- Shaft that joins a robot bird's two wings and turns them together through about 43 degrees.
- Datum: the middle of the head, positions along the shaft. Two 1.6 mm laminate plates have inner faces at ±28 mm and 3.2 mm holes; the shaft turns directly in them.
- Two collars, 8 mm long with 3.05 mm bores, sit at +3 and -7 mm. Each has an M3 set screw, both on the same side.
- Outside each plate come a nylon washer, a 1.5 mm thin M3 nut and a hexagon standoff. The standoff starts at ±31.7 mm and is tapped M3, 8 mm deep.
- The drive pulls with up to 20 N at +17 mm, through an arm on the collars. Torque reaches 0.36 N m, and one held wing may take all of it.
- 10,000 a year.

The bores and threads call for 3 mm bar, so the question is whether 3 mm is strong enough. The nearer plate takes 20 x 46 / 58 = 16 N from the drive. At the collar's edge, 22 mm away, bending is 350 / 2.65 = 130 MPa. A held wing's 0.36 N m gives 134 MPa of shear at the thread's 2.39 mm root. Bright free-cutting steel carries both.

The shaft is 75 mm long, so 5.8 mm of thread enters each standoff. The threads are 7.4 mm long and start at ±30.1 mm, 0.5 mm outside the plates. Only plain shank turns in the laminate, where a thread would file the holes.

Each collar gets a milled flat 6 mm long and 0.3 mm deep. The set screw then bears on a face instead of a round bar, and its burr stays below the surface, so the collar still slides off. The ends are chamfered and the shaft is nickel-plated.

CAD program (FreeCAD, mm):

```python
"""Axle."""

import FreeCAD as App
import Part
from FreeCAD import Vector

PITCH = 10
M3 = 3
PLAY = 0.1                          # end play on each side of a link on the crank, and of the wing shaft
WASHER_T = 0.5
LAMINATE = 1.6
BRACKET_T = 1
FIRST_HOLE = 6
LONG_HOLES = [FIRST_HOLE + PITCH * k for k in range(6)]
SHORT_HOLES = LONG_HOLES[:2]
MOUNT_T = 1.5
STANDOFF_CHAMFER = 0.4
PIVOT = 7
FLOAT = 0.3                                         # end play on each side of a link on its post; it takes up the stack of servo, horn and crank
CRANK_COLLARS = (1.5, 3.5)
AXLE_LENGTH = 75
AXLE_FLAT, AXLE_FLAT_LENGTH = 1.2, 6                # seats of the two set screws, from the axis
SPLINE_TOP = 15
HORN_FLOOR = 2.5
HEAD_Y = (35 + BRACKET_T + 20) / 2                  # inner faces of the side plates: two standoffs and the beak's bracket
POST = 30
LUG_Y = -HEAD_Y + MOUNT_T + POST + WASHER_T
CRANK_Y = LUG_Y + SPLINE_TOP + HORN_FLOOR
WING_LINK_Y = CRANK_Y - CRANK_COLLARS[1] - PLAY - LAMINATE
LEVER_Y = WING_LINK_Y - FLOAT - PIVOT
COLLAR_YS = [LEVER_Y - hole for hole in SHORT_HOLES]

axle = Part.makeCylinder(M3 / 2, AXLE_LENGTH, Vector(0, 0, -AXLE_LENGTH / 2))
axle = axle.makeChamfer(STANDOFF_CHAMFER, [e for e in axle.Edges if isinstance(e.Curve, Part.Circle)])
for y in COLLAR_YS:
    corner = Vector(-AXLE_FLAT - M3, -M3 / 2, y - AXLE_FLAT_LENGTH / 2)
    axle = axle.cut(Part.makeBox(M3, M3, AXLE_FLAT_LENGTH, corner))

result = axle
Part.show(result)
```
